This is one long side of a hospital robot's skirt: it closes the 105.5 mm between floor plate and deck, leans inward by 15 degrees, and meets equally sloped end walls at both corners of a base 480 mm long. Taking the middle of its lower outer edge as datum, the floor plate's M4 screws come up 75 and 200 mm to each side and 10 mm in, the deck's M4 screws come down at the middle and 120 mm to each side, 37 mm in, and its corner tabs, which begin 147.5 mm to each side, fold down over the wall's outside; a motion sensor's 23 mm dome looks out at the middle, 35 mm up, with its holder's fixings 21 mm to each side, and a battery gauge's housing sits 98 mm to the left, 88 mm up, with an 8 mm lead hole and screws 39 mm to each side. It is wiped with disinfectant daily, helps to carry the 23 kg robot when that is lifted by its end walls, and is made 20 times a year.

Even if this wall's four floor screws took the whole 226 N of a lift, each would carry only 57 N, so the wall can be thin: 1.21 mm steel, laser cut and bent, and powder coated against disinfectant after the skirt is welded.

A flange at top and bottom stiffens it and takes the screws. With the wall leaning 15 degrees, the lower one folds through 105 degrees and the upper through 75, so both lie level. The lower flange reaches 17 mm in and is mitred at its ends, 2.4 mm clear of those of the end walls.

At this thickness a tapped M4 thread would have less than two turns, so the lower flange has 6 mm holes for rivet nuts and the upper one 5.4 mm holes for clinch nuts.

The ends follow the sloping corners and lap over the end walls' edges, which gives the welder a closed seam. The dome has a 23.6 mm hole, and the holder's studs press into 3 mm holes, so no screw heads show around it.

CAD program (build123d, mm):

```python
"""Front wall. The origin is the middle of its lower outer edge, with x along the wall, y up its slope and z outward."""

from math import cos, radians, sin, tan
from build123d import *

T_THIN = 1.21
T_DECK = 1.52
T_FLOOR = 1.9
T_SEAT = 3.04
RADIUS = {T_THIN: 1.3, T_DECK: 2, T_FLOOR: 2, T_SEAT: 3.5}
EDGE_BREAK = 0.2  # brushed on the cut edges of deck, skirt and floor plate, which are too large to tumble
SQUARE_HOLES = 25  # round holes up to this size keep square edges
CLEAR = {3: 3.4, 4: 4.5, 5: 5.5}
CLINCH = {4: (5.4, 7.9, 2), 5: (6.4, 8.7, 2)}  # hole, body, height
RIVET_HOLE = 6
BASE_L, BASE_W = 480, 360
FLOOR, DECK = 28, 135  # upper faces, above the ground
LEAN = 15
LIP = 17  # the skirt's inward flanges
TAB_L = 66
TAB_GAP = 0.6
DECK_PITCH_X, DECK_PITCH_Y, DECK_INSET = 120, 110, 11
FLOOR_SCREW_INSET = 10
FLOOR_SCREWS_X, FLOOR_SCREWS_Y = (-200, -75, 75, 200), (-110, 110)
DOME_Z, DOME_D, SENSOR_STUDS = 63, 23, 42
SLOT_Z, SLOT_L, SLOT_H, CUP_STUDS = 98, 90, 22, 108
POD_X = -98
POD_Z = 116
POD_SCREWS = 78
FUSE_L = 32
FUSE_H = 26
SIN, COS, TAN = sin(radians(LEAN)), cos(radians(LEAN)), tan(radians(LEAN))
UNDER_DECK = DECK - T_DECK
DECK_SHRINK = (DECK - FLOOR) * TAN - (T_DECK + TAB_GAP) / COS
DECK_L, DECK_W = BASE_L - 2 * DECK_SHRINK, BASE_W - 2 * DECK_SHRINK
DECK_SCREW_X, DECK_SCREW_Y = round(DECK_L / 2 - DECK_INSET), round(DECK_W / 2 - DECK_INSET)


def pair(pitch, at=(0, 0)):
    return [(at[0] + i * pitch / 2, at[1]) for i in (-1, 1)]


def slope(z):
    """Distance up a skirt wall to the height z."""
    return (z - FLOOR) / COS


def setback(t, angle=90):
    """From a bend's outer corner to where its radius begins."""
    return (RADIUS[t] + t) * tan(radians(angle / 2))


CUT = Mode.SUBTRACT


def break_edges(flat, size, root=False):
    """Chamfers a flat's outline and openings on both faces; size 0 leaves it as cut. Small round holes stay square, and so does a flange's root."""
    if size:
        chamfer(flat.edges().filter_by(Plane.XY).filter_by(lambda e: 2 * e.radius > SQUARE_HOLES if e.is_closed else not root or e.center().Y > size), size)


def flange(origin, along, spans, angle, outline, t, on=Plane.XY, edge=0):
    """Folds a flange from an edge of a sheet that lies from z = 0 to t on the plane `on`.
    The edge runs through origin, with the sheet on its right; a positive angle folds up. Gives the flange's plane."""
    root = Plane(on.from_local_coords((*origin, 0)), on.x_dir * along[0] + on.y_dir * along[1], on.z_dir)
    hinge = Axis(root.from_local_coords((0, 0, t + RADIUS[t] if angle > 0 else -RADIUS[t])), root.x_dir * (1 if angle > 0 else -1))
    for a, b in spans:
        section = Face(Wire.make_polygon([root.from_local_coords(p) for p in ((a, 0, 0), (b, 0, 0), (b, 0, t), (a, 0, t))]))
        revolve(section, hinge, abs(angle))
        if edge:  # the sheet runs into the bend at its full thickness
            extrude(section, amount=edge, dir=-root.y_dir)
    turn = Axis((0, 0, 0), hinge.direction)
    plane = Plane(hinge.position + (root.origin - hinge.position).rotate(turn, abs(angle)), root.x_dir, root.z_dir.rotate(turn, abs(angle)))
    with BuildPart(mode=Mode.PRIVATE) as leaf:
        extrude(outline.faces(), amount=t, dir=(0, 0, 1))
        break_edges(leaf, edge, root=True)
    add(plane * leaf.part)
    return plane


def tongue(width, length, holes=(), d=0, corner=3):
    """A plain flange's outline, with its free corners rounded."""
    with BuildSketch(mode=Mode.PRIVATE) as outline:
        Rectangle(width, length, align=(Align.CENTER, Align.MIN))
        fillet(outline.vertices().group_by(Axis.Y)[-1], corner)
        if holes:
            with Locations(*holes):
                Circle(d / 2, mode=CUT)
    return outline.sketch


edge = EDGE_BREAK
long = True
holes = [(POD_X, slope(POD_Z), 8), *[(POD_X + x, slope(POD_Z), CLEAR[3]) for x, _ in pair(POD_SCREWS)]]
edge = edge
slot = False
window = None

t = T_THIN
half = (BASE_L if long else BASE_W) / 2
reach = half - (0.4 if long else t / COS + 0.05)
low, high = setback(t, 90 + LEAN), slope(UNDER_DECK) - setback(t, 90 - LEAN)
across = (BASE_W if long else BASE_L) / 2
upper = (DECK_L if long else DECK_W) / 2 - TAB_L - 1
top_row = across - (UNDER_DECK - FLOOR) * TAN - setback(t, 90 - LEAN) - (DECK_SCREW_Y if long else DECK_SCREW_X)
lower, lip = half - 5, LIP - low
inner = Plane.XY.offset(-t)
with BuildPart() as wall:
    with BuildSketch(inner):
        Polygon((-reach + low * SIN, low), (reach - low * SIN, low), (reach - high * SIN, high), (-reach + high * SIN, high), align=None)
        dome = (0, slope(DOME_Z))
        for x, y, d in [(*dome, DOME_D + 0.6), *[(x, dome[1], 3) for x, _ in pair(SENSOR_STUDS)], *holes]:
            with Locations((x, y)):
                Circle(d / 2, mode=CUT)
        if slot:
            with Locations((0, slope(SLOT_Z))):
                SlotOverall(SLOT_L, SLOT_H, mode=CUT)
                with Locations(*pair(CUP_STUDS)):
                    Circle(3 / 2, mode=CUT)
        if window:
            with Locations(window):
                RectangleRounded(FUSE_L, FUSE_H, 2, mode=CUT)
    extrude(amount=t)
    break_edges(wall, edge)
    top_holes = [(k * DECK_PITCH_X, top_row) for k in (-1, 0, 1)] if long else [(x, top_row) for x, _ in pair(DECK_PITCH_Y)]
    flange((0, high), (1, 0), [(-upper, upper)], LEAN - 90, tongue(2 * upper, LIP - 1, top_holes, CLINCH[4][0]), t, inner, edge)
    with BuildSketch(mode=Mode.PRIVATE) as foot:
        Polygon((-lower, 0), (lower, 0), (lower - lip, lip), (lip - lower, lip), align=None)
        with Locations(*[(x, FLOOR_SCREW_INSET - low) for x in (FLOOR_SCREWS_X if long else FLOOR_SCREWS_Y)]):
            Circle(RIVET_HOLE / 2, mode=CUT)
    flange((0, low), (-1, 0), [(-lower, lower)], -90 - LEAN, foot.sketch, t, inner, edge)

result = wall.part
```
